The upper deck of a table-top ship model rests on two long beams joined by cross timbers. This is the cross timber, 50 a year (two per model). It also carries the inner ends of three small ledges that support the outer part of the deck.

Measured from the model's centre, with the deck's underside as the top level:
- The beams' inner faces are at y = ±60, and the timber may enter each by 7 mm. The beams are 32 mm high.
- The timber's centre line is at x = 82. A plank ends at x = 64 and must stay clear.
- The ledges are 12 mm wide and 10 mm high, flush with the top, at y = -40, 0 and 40. They come from outside and end at x = 85.
- People lift the model by its deck: allow 60 N at mid-span.
- Humidity varies from 40 to 65 %.

Entering both beams by 7 mm makes the timber 134 mm long. I choose a section 20 mm wide and 18 mm high in cherry, sawn and planed, with the ledge seats routed.

The ledges reach 7 mm into the side. A router leaves 2 mm corners, so each seat runs 9 mm in and the square ledge end stops before the curve. Seats are 12.1 mm wide for a glued fit and 10 mm deep, which brings the ledges flush with the top.

The middle seat is the weak place, as it lies at mid-span. Counting only the 11 mm of full-height wood behind it, 60 N over the 120 mm span gives 60 x 120 / 4 = 1,800 N mm on 11 x 18² / 6 = 594 mm³, or 3 MPa. That is small for cherry. The ends stay plain and square.

The model, in FreeCAD:

```python
"""Carling. Here x = 0 is its own centre line, 82 mm from the model's centre."""

import FreeCAD as App
import Part
from FreeCAD import Vector

GLUE = 0.1  # play of a glued joint in wood
CORNER = 2  # inside corners left by the router
COLUMN_Y = 75
BEAM_W = 30
HOUSED = 7  # depth to which the timbers are let into each other
SPAN = 2 * (COLUMN_Y - BEAM_W / 2 + HOUSED)
CARLING_W = 20
CARLING_H = 18
LEDGE_YS, LEDGE_W, LEDGE_H = (-40, 0, 40), 12, 10


def housing(x, y, z, length, width, depth):
    """A routed pocket, open at the level z."""
    box = Part.makeBox(
        length, width, depth, Vector(x - length / 2, y - width / 2, z - depth)
    )
    upright = [e for e in box.Edges if abs(e.tangentAt(e.FirstParameter).z) > 0.9]
    return box.makeFillet(CORNER, upright)


carling = Part.makeBox(
    CARLING_W, SPAN, CARLING_H, Vector(-CARLING_W / 2, -SPAN / 2, -CARLING_H)
)
for y in LEDGE_YS:
    carling = carling.cut(
        housing(CARLING_W / 2, y, 0, 2 * (HOUSED + CORNER), LEDGE_W + GLUE, LEDGE_H)
    )

result = carling
Part.show(result)
```
